Under each rotor of a spraying drone this part carries the motor and shelters and cools its speed controller; 1,600 are needed a year. From the motor's axis at the part's underside, with x pointing outward, four M4 screws at x ±18, y ±27.5 mm come up through a mounting flange, 64 mm wide from x −55 to 45, and clamp part and motor together; the controller is potted, measures 64 x 42 x 18 mm, gives off its heat through its top, gets its supply and signal leads through a 22 mm hole in the flange at x = 8, and sends three leads up into the motor. Inboard of the flange a 2 mm lid closes the underside, held by two M4 screws at x −80, y ±27.5 mm. The motor's can is 104 mm across and turns just above its seat, the blades pass from 70 mm up, peak thrust is 245 N with 11 N m of torque, and rain and spray come from all sides.

The heat has to leave through the roof, so the housing is aluminium and the controller is bonded straight under it. It is milled from solid, with the pocket from below and the seat and fins from above.

It is 24 mm high with 2.5 mm walls and roof, which leaves 21.5 mm inside for the 18 mm controller. The motor's screws run through full-height bosses, so the clamping goes through metal and the roof isn't bent. The gap between the bosses is 46 mm, and the controller passes with 2 mm at each side.

The box reaches inboard to x = −104. There, 12 mm clear of the turning can, six fins of 16 mm height stand in the propeller's wash and add about 72 cm² of surface. A 20 mm hole at x = 26 lets the motor's plugs through one by one.

CAD program (CadQuery, mm):

```python
"""Controller housing."""

import cadquery as cq

SIDES = (-1, 1)
CORNERS = ((1, 1), (-1, 1), (-1, -1), (1, -1))
PITCH = {3: 0.5, 4: 0.7, 5: 0.8, 6: 1.0}
CLEAR = {3: 3.4, 4: 4.5, 5: 5.5, 6: 6.6}

TUBE_END = 45  # past the motor's axis
HOUSING_START, HOUSING_W, HOUSING_H, HOUSING_WALL, HOUSING_R = -104, 64, 24, 2.5, 12
MOTOR_SCREWS = [(a * 18, b * 27.5) for a, b in CORNERS]
LID_SCREWS = [(-80, b * 27.5) for b in SIDES]
FIN_END, FIN_H, FIN_T, FIN_GAP, FINS = -64, 16, 2.5, 6.5, 6
PHASE_X, PHASE_D = 26, 20  # the motor's plugs pass one by one

HOUSING_L = TUBE_END - HOUSING_START
HOUSING_MID = (TUBE_END + HOUSING_START) / 2


def beside_boss(edge):
    """Whether an upright edge is where a screw boss meets the pocket's side wall."""
    c = edge.Center()
    return abs(c.y) > HOUSING_W / 2 - HOUSING_WALL - 0.01 and any(
        abs(c.x - x) < 4.5 for x, y in MOTOR_SCREWS + LID_SCREWS
    )


def housing_pocket():
    return (
        cq.Workplane("XY")
        .moveTo(HOUSING_MID, 0)
        .rect(HOUSING_L - 2 * HOUSING_WALL, HOUSING_W - 2 * HOUSING_WALL)
        .extrude(HOUSING_H - HOUSING_WALL)
        .edges("|Z")
        .fillet(HOUSING_R - HOUSING_WALL)
        .pushPoints(MOTOR_SCREWS + LID_SCREWS)
        .circle(4.5)
        .cutBlind(HOUSING_H)
        .edges("|Z")
        .filter(beside_boss)
        .fillet(5.5)
    )


def housing_fins():
    return (
        cq.Workplane("XY", origin=((HOUSING_START + 4 + FIN_END) / 2, 0, HOUSING_H))
        .rarray(1, FIN_T + FIN_GAP, 1, FINS)
        .slot2D(FIN_END - HOUSING_START - 4, FIN_T)
        .extrude(FIN_H)
    )


housing = (
    cq.Workplane("XY")
    .moveTo(HOUSING_MID, 0)
    .rect(HOUSING_L, HOUSING_W)
    .extrude(HOUSING_H)
    .edges("|Z")
    .fillet(HOUSING_R)
    .union(housing_fins())
    .cut(housing_pocket())
    .pushPoints([(PHASE_X, 0)])
    .circle(PHASE_D / 2)
    .cutBlind(HOUSING_H)
    .pushPoints(MOTOR_SCREWS)
    .circle(CLEAR[4] / 2)
    .cutBlind(HOUSING_H)
)

# A coarse thread; a blind one is drilled three pitches deeper.
housing = (
    housing.pushPoints(LID_SCREWS)
    .circle(4 / 2)
    .cutBlind(8)
    .pushPoints(LID_SCREWS)
    .circle((4 - PITCH[4]) / 2)
    .cutBlind(8 + 3 * PITCH[4])
)

result = housing
```
